The hat cupboard's mirrored door needs its lock-side upright, 300 a year. Datums: the door's outer edge, the plane of the cabinet's frame, and mid-height.

The door is 363 high and overlaps the frame by 6 at this edge and 4 at top and bottom; whatever lies behind the plane must enter the opening. It may stand 9 in front and 12 behind.

Two rails, 56 wide, meet it at 59 from the edge. Their tenons lie just behind the plane, 6 thick, 18 long and 32 high, starting 15 from the door's ends and 50 from its edge. A 3 mm mirror goes in from behind and needs 7 of cover and 2 of play. A thin backer is screwed on at 41 from the edge, 105.5 above and below the middle.

The lock has a 20 backset, a case 35 × 40 and an 11 keyhole, 52 below a knob at mid-height on a 4 mm screw. The lock's four screws stand 15.5 above and below the keyhole, 11 towards the edge and 8 away from it. A 46 × 12 strike sits 19.5 in, 60 above the middle, with screws 17.5 above and below its own middle. A child may hang on it: 265 N.

Cedar, 59 wide and 21 thick, uses all the depth allowed. Behind the frame's plane the wood starts 9 from the edge, which leaves 3 to the opening. This makes a 9 thick lip, and a 5 chamfer on its front still leaves 4 at the edge.

Beside the glass a rebate 9 wide gives the mirror its 7 of cover and 2 of play. The mortises are cut while the stile is still square and easy to hold, 28 deep from its inner edge: the rebate then takes 9 and leaves 19. The child's load splits between two tenons: 1.5 × 133 / (6 × 32) = 1.0 MPa. That is shear alone. With 288 between the stiles, each rail also bends its tenon by 133 × (288 / 2 + 9) = 20 300 N·mm; over 6 × 32² / 6 = 1024 mm³ that is 20 MPa, and cedar breaks at about 50. The glue takes this moment too, and is still to be proved by hanging 265 N on a glued door frame.

Knob and keyhole share a line 29.5 from the edge, half the stile's width. With its 20 backset the lock's case then starts at 9.5, just inside the rear part. The knob's hole is 4.5.

Pilots for lock, strike and backer are 2 across and 16 deep, so 5 of wood hides them from the front. A stopped chamfer runs beside the glass.

The model, in OpenSCAD:

```openscad
/*
Small lock stile, drawn upside down: z points down from mid-height.

x runs inwards from the door's outer edge, and y = 0 is the plane of the cabinet's frame, with the front at -y.
*/

$fn = 96;
EPS = 0.01;

BOARD = 19;
THICK_PLY = 12;
FIT = 0.2; // room for glue in mortises and grooves
TENON = 6;
TENON_L = 18;
MORTISE_L = TENON_L + 1;
SMALL_SCREW_PILOT = 2;
LONG_SCREW_CLEAR = 4.5;
PILOT_L = 16;
HEIGHT = 1610;
STILE = 36;
WAIST_RAIL = [337, 411];
TOP_RAIL = [1561, HEIGHT];
DRAWER_PITCH = 265;
SILLS = [for (i = [0:3]) WAIST_RAIL[1] + i * DRAWER_PITCH]; // of the three drawers and the cupboard
// doors and drawer fronts
PROUD = 9;
EDGE_CHAMFER = 5;
DOOR_T = 21;
DOOR_STILE = 59;
DOOR_RAIL = 56;
DOOR_BACK = DOOR_T - PROUD;
SIDE_LAP = 6;
END_LAP = 4;
SIDE_LIP = SIDE_LAP + 3;
END_LIP = END_LAP + 2;
// stopped chamfers round the glass
RELIEF_R = 50;
RELIEF_STOP = 31;
GLASS_REBATE = 9;
HAUNCH = 15;
BACKER_SCREW_LAP = 9;
PAD_L = 40;
KNOB_X = DOOR_STILE / 2;
KEY_DROP = 52;
KEYHOLE_D = 11;
LOCK_SCREWS = [for (x = [-11, 8], z = [-15.5, 15.5]) [x, z]];
CATCH_H = 13;
CATCH_RISE = 60;
CATCH_SCREWS = [-17.5, 17.5];
CATCH_SEAT = SIDE_LAP - (STILE - THICK_PLY) / 2 + BOARD; // from the door's edge to the face that carries the magnetic catch, on a block in the cabinet
CATCH_X = CATCH_SEAT + CATCH_H / 2;

side = -1;
height = TOP_RAIL[0] - SILLS[3] + 2 * END_LAP;
half = height / 2;
wall = DOOR_STILE - GLASS_REBATE;
key_z = -side * KEY_DROP;

lock_screws = [for (p = LOCK_SCREWS) [KNOB_X + p[0], key_z + p[1]]];
strike_screws = [for (z = CATCH_SCREWS) [CATCH_X, side * CATCH_RISE + z]];

// One beside the middle of each 40 long foam pad that presses on the mirror.
reach = half - DOOR_RAIL - PAD_L / 2;
backer_screws = [for (z = [-reach, reach]) [wall - BACKER_SCREW_LAP, z]];

// Its outer edge lies on x = 0.
module front() {
    hull() {
        translate([0, EDGE_CHAMFER - PROUD, -half])
            cube([DOOR_STILE, PROUD - EDGE_CHAMFER, height]);
        translate([EDGE_CHAMFER, -PROUD, EDGE_CHAMFER - half])
            cube([DOOR_STILE - EDGE_CHAMFER, PROUD, height - 2 * EDGE_CHAMFER]);
    }
}

module back() {
    translate([SIDE_LIP, -EPS, END_LIP - half])
        cube([wall - SIDE_LIP, DOOR_BACK + EPS, height - 2 * END_LIP]);
}

// Mortises
mortise_z = half - (HAUNCH + DOOR_RAIL - GLASS_REBATE) / 2;
mortise_w = DOOR_RAIL - GLASS_REBATE - HAUNCH + FIT;

module mortises() {
    for (s = [-1, 1])
        translate([wall - MORTISE_L, 0, s * mortise_z - mortise_w / 2])
            cube([MORTISE_L + EPS, TENON + FIT, mortise_w]);
}

// The stopped chamfer beside the glass.
sight = height - 2 * DOOR_RAIL;

module relief() {
    depth = EDGE_CHAMFER + 1;
    hull()
        for (s = [-1, 1])
            translate([
                DOOR_STILE + RELIEF_R - EDGE_CHAMFER,
                -PROUD - EPS,
                s * (sight / 2 - RELIEF_STOP)
            ])
                rotate([-90, 0, 0])
                    cylinder(h = depth + EPS, r1 = RELIEF_R + EPS, r2 = RELIEF_R - depth, $fn = 360);
}

// Holes, drilled from the back
module drill(p, d, depth) {
    translate([p[0], DOOR_BACK + EPS, p[1]])
        rotate([90, 0, 0])
            cylinder(h = depth + EPS, d = d);
}

difference() {
    union() {
        front();
        back();
    }
    mortises();
    relief();
    for (p = concat(backer_screws, lock_screws, strike_screws))
        drill(p, SMALL_SCREW_PILOT, PILOT_L);
    drill([KNOB_X, 0], LONG_SCREW_CLEAR, DOOR_T + 1);
    drill([KNOB_X, key_z], KEYHOLE_D, DOOR_T + 1);
}
```
